The stern of each inflated float on a survey catamaran sits in a rolled ring of 5052 aluminium, 292.4 mm in bore and 2 mm thick. We need the piece that closes the ring's aft end, flush with its edge; the float's end stops 4 mm short of that edge. A rubber buffer 20 mm across is bonded to the outside, 85 mm below the centre, and takes up to 170 N when the drive pod behind swings down. Sea water gets in round the float and must run out again when the boat is ashore. 40 are needed a year.

This is a flat disc, so a laser-cut blank does the whole job without tooling. It is 5052-H32, the same alloy as the ring it is welded to, which avoids a mixed joint in salt water.

At 292 mm across, the disc leaves 0.2 mm all round in the bore: it drops in by hand and is still close enough to weld. The thickness is 3 mm. That leaves 1 mm to the end of the float, and gives the buffer a firmer backing than the 2 mm of the ring.

A single 10 mm hole lies 134 mm below the centre, close to the lowest point, so that little water stays behind. The blank is tumbled, which takes the burr off the rim and off the drain, where the fabric lies close by.

The part in build123d (millimetres):

```python
"""Cap plate. About its centre, drawn lying flat: on the boat y points up and z points aft, so the buffer's face is z = 3."""

from build123d import *

PLATE = 3
HULL_R = 145
SKIN = 1
CAP_BORE = HULL_R + SKIN + 0.2
UP = Vector(0, 0, 1)
CUT = Mode.SUBTRACT


def side(s):
    return Vector(0, s, 0)


def toward(point, way):
    """A place at the point whose z axis lies along way."""
    way = Vector(way)
    return Plane(point, x_dir=(1, 0, 0) if abs(way.X) < 1e-9 else side(1).cross(way), z_dir=way).location


def rod(d, z0, z1, mode=Mode.ADD):
    with Locations((0, 0, (z0 + z1) / 2)):
        Cylinder(d / 2, abs(z1 - z0), mode=mode)


def holes(d, points, way, depth, mode=CUT):
    """Holes that enter at the points, on a face that looks along way."""
    with Locations(*[toward(p, way) for p in points]):
        Cylinder(d / 2, depth, align=(Align.CENTER, Align.CENTER, Align.MAX), mode=mode)


with BuildPart() as plate:
    rod(2 * CAP_BORE - 0.4, 0, PLATE)
    holes(10, [(0, 12 - CAP_BORE, PLATE)], UP, PLATE)  # drain

result = plate.part
```
